Two arms on each aircraft, 200 a year, need an end fitting that carries a 16 mm carbon tube and plugs by hand, in rain, into a socket against 15 N of thrust acting 275 mm outside the socket's mouth. Inward from the mouth the bore is 19 mm, with a connector face 26 mm deep; 16.5 mm deep, two pins reach to 8 mm from the axis, a 3 mm one below and a 2.5 mm one 120 degrees anticlockwise from it as seen from the rotor, and an arm coded for the other side must not enter. Outward, the tube starts at the mouth, and a collar with a 22.5 mm thread bore and a 20.4 mm opening presses 4 mm out; the fitting also holds a 12 mm plug, 9.8 mm long, with a 3 mm rib reaching 6.9 mm from the axis, and a 16 x 1.5 O-ring.

Nearly everything here is round and has to run true, so the fitting is turned from 6061-T6; then the slots are milled and the pin hole drilled.

An 18.9 mm spigot slides in the socket. A 22 mm flange, 4 mm thick, is what the collar clamps against the mouth. The O-ring's groove has a 16.6 mm root, which squeezes the cord by 20 %. The wall there is only 0.8 mm. If the spigot took the whole moment, 15 x 283 / 150 mm³ would give 28 MPa, which is low for this alloy.

The slots are 0.06 mm wider than their pins and flare at the tip, so the arm finds its angle by hand. The wide one goes through the wall and takes the plug's rib too. The narrow one gives the coding.

The tube is glued over 29 mm with a 0.1 mm gap and cross-pinned at 2 mm. A shallow waist saves weight.

The part in CadQuery (millimetres):

```python
"""Anticlockwise ferrule. z runs outward along the arm, with the socket's mouth at z = 70; x points down."""

import cadquery as cq

FERRULE_WAY = (15, 57.5)
INSERT_D, MATING_S, INSERT_L = 12, 44, 10  # five-pole connector
INSERT_STOP = 10
SPIGOT_D, FERRULE_FLANGE, FERRULE_D, FERRULE_S = 18.9, 22, 20, (44.2, 70, 74, 99)
WAIST_D, WAIST_S = 18.6, (76, 90)  # under the collar
RING_S, RING_GROOVE = 62, (16.6, 2)  # O-ring 16 x 1.5
KEY_S = 53.5
KEY_D = 3
CODE_D = 2.5
CODE_ANGLE = 120
KEY_PLAY = 0.06
KEY_FLARE = (0.8, 1.5)
KEY_FLOOR = 5.5
CODE_FLOOR = 7.7
TUBE_D = 16
GLUE_GAP = 0.2
TUBE_S = FERRULE_S[1]
TUBE_PIN_S = 84
TUBE_PIN_D = 2


def about(middle, size):
    return middle - size / 2, middle + size / 2


def turned(section):
    """A section of (diameter, z) revolved about z."""
    return cq.Workplane("XZ").polyline([(d / 2, z) for d, z in section]).close().revolve(360, (0, 0), (0, 1))


PORT = (1, 0, 0)
UP = (0, 0, 1)


def key_slot(d):
    """The outline of a pin's slot in the spigot, flared at the tip; x runs along the arm from the pin."""
    half, tip, end = (d + KEY_PLAY) / 2, FERRULE_S[0] - KEY_S, d / 2 + 0.5
    flank = [(tip - 3, half + KEY_FLARE[0]), (tip, half + KEY_FLARE[0]), (tip + KEY_FLARE[1], half), (end, half)]
    points = flank + [(x, -y) for x, y in reversed(flank)]
    return cq.Sketch().polygon(points + points[:1]).vertices(">X").fillet(1.1)


spin = 1

tip, flange, shoulder, end = FERRULE_S
root, groove = RING_GROOVE[0], about(RING_S, RING_GROOVE[1])
bore, (way_d, way_s), stop = TUBE_D + GLUE_GAP, FERRULE_WAY, MATING_S + INSERT_L
ferrule = turned([
    (INSERT_D + 0.1, tip), (SPIGOT_D - 1, tip), (SPIGOT_D, tip + 1), (SPIGOT_D, groove[0]), (root, groove[0]), (root, groove[1]), (SPIGOT_D, groove[1]),
    (SPIGOT_D, flange), (FERRULE_FLANGE, flange), (FERRULE_FLANGE, shoulder), (FERRULE_D, shoulder), (FERRULE_D, WAIST_S[0]), (WAIST_D, WAIST_S[0]), (WAIST_D, WAIST_S[1]), (FERRULE_D, WAIST_S[1]),
    (FERRULE_D, end - 0.5), (FERRULE_D - 1, end), (bore + 0.6, end), (bore, end - 0.3), (bore, TUBE_S), (way_d, TUBE_S), (way_d, way_s), (INSERT_STOP, way_s), (INSERT_STOP, stop), (INSERT_D + 0.1, stop),
])

# The key's slot goes through the wall and takes the plug's rib too
for angle, d, floor in ((0, KEY_D, KEY_FLOOR), (spin * CODE_ANGLE, CODE_D, CODE_FLOOR)):
    slot = (
        cq.Workplane(cq.Plane(origin=(floor, 0, KEY_S), xDir=UP, normal=PORT))
        .placeSketch(key_slot(d))
        .extrude(SPIGOT_D)
        .rotate((0, 0, 0), (0, 0, 1), angle)
    )
    ferrule = ferrule.cut(slot)

tube_pin = cq.Workplane("YZ").center(0, TUBE_PIN_S).circle((TUBE_PIN_D + 0.05) / 2).extrude(FERRULE_D / 2, both=True)

result = ferrule.cut(tube_pin)
```
